Two proximity switches tell a driverless truck which way its drive wheel is turned. They look at the rim of a curved steel cam that turns with the wheel. Design the holder.

- Datum: the steering axis, and the top of the steel deck under the holder.
- The cam's rim has a radius of 112 mm and is 12 thick, with its middle 31 above the deck.
- The switches are M12 x 1 barrels, 68 long, with a range of 4 mm. They lie level and parallel, 15 mm either side of the plane through the axis, with their faces 113 mm from it.
- The gap must be adjustable and then stay put.
- The deck can be tapped M6. Screws must be reachable from above.
- Vibration from driving; indoor use.
- 200 a year.

The switches need two parallel threads at one height and a firm foot. A plain steel block gives both: 96 wide, 44 high and 20 thick, milled from S235 and zinc-plated.

The two M12 x 1 threads go through the 20 mm, 31 above the foot and 30 apart. A switch is screwed in until its face stands at 113 mm and is then held by a lock nut, and 30 mm of pitch leaves room for both nuts. At the switch's axis the cam is then 2 mm away, well inside the range of 4.

Two 6.6 mm holes run down through the full height, 38 mm either side of the middle, for long M6 screws into the deck. They pass the switch threads with nearly 14 mm of steel between. Above the threads 7 mm remain.

The part in CadQuery (millimetres):

```python
"""Switch block. y = 0 is its foot on the deck, and y points up; x = 0 is the plane through the steering axis.
z = 0 is its rear face, 168 from the steering axis, and z points toward that axis."""

import cadquery as cq

GROUND = 65                                   # the truck's ground clearance
HEAVY = 50
FLOOR_TOP = GROUND + HEAVY
BALLAST_UNDER = 5
DECK_Z = FLOOR_TOP + BALLAST_UNDER * HEAVY
DECK_TOP = DECK_Z + HEAVY
NECK_TOP = 425
CAM_T = 12
CLEAR = {3: 3.4, 4: 4.5, 5: 5.5, 6: 6.6, 8: 9, 10: 11, 12: 13.5, 16: 17.5, 20: 22}

BLOCK_SCREWS = (-38, 38)
STEER_SWITCHES = (-15, 15)
SWITCH_UP = NECK_TOP + 15 + CAM_T / 2 - DECK_TOP
BLOCK_H = 44

block = (
    cq.Workplane("XY")
    .box(96, BLOCK_H, 20, centered=(True, False, False))
    .edges("|Z")
    .fillet(2)
)
switch_holes = (
    cq.Workplane("XY")
    .pushPoints([(x, SWITCH_UP) for x in STEER_SWITCHES])
    .circle(12 / 2)
    .extrude(20)
)
screw_holes = (
    cq.Workplane("XZ")
    .pushPoints([(x, 10) for x in BLOCK_SCREWS])
    .circle(CLEAR[6] / 2)
    .extrude(-BLOCK_H)
)

result = block.cut(switch_holes).cut(screw_holes)
```
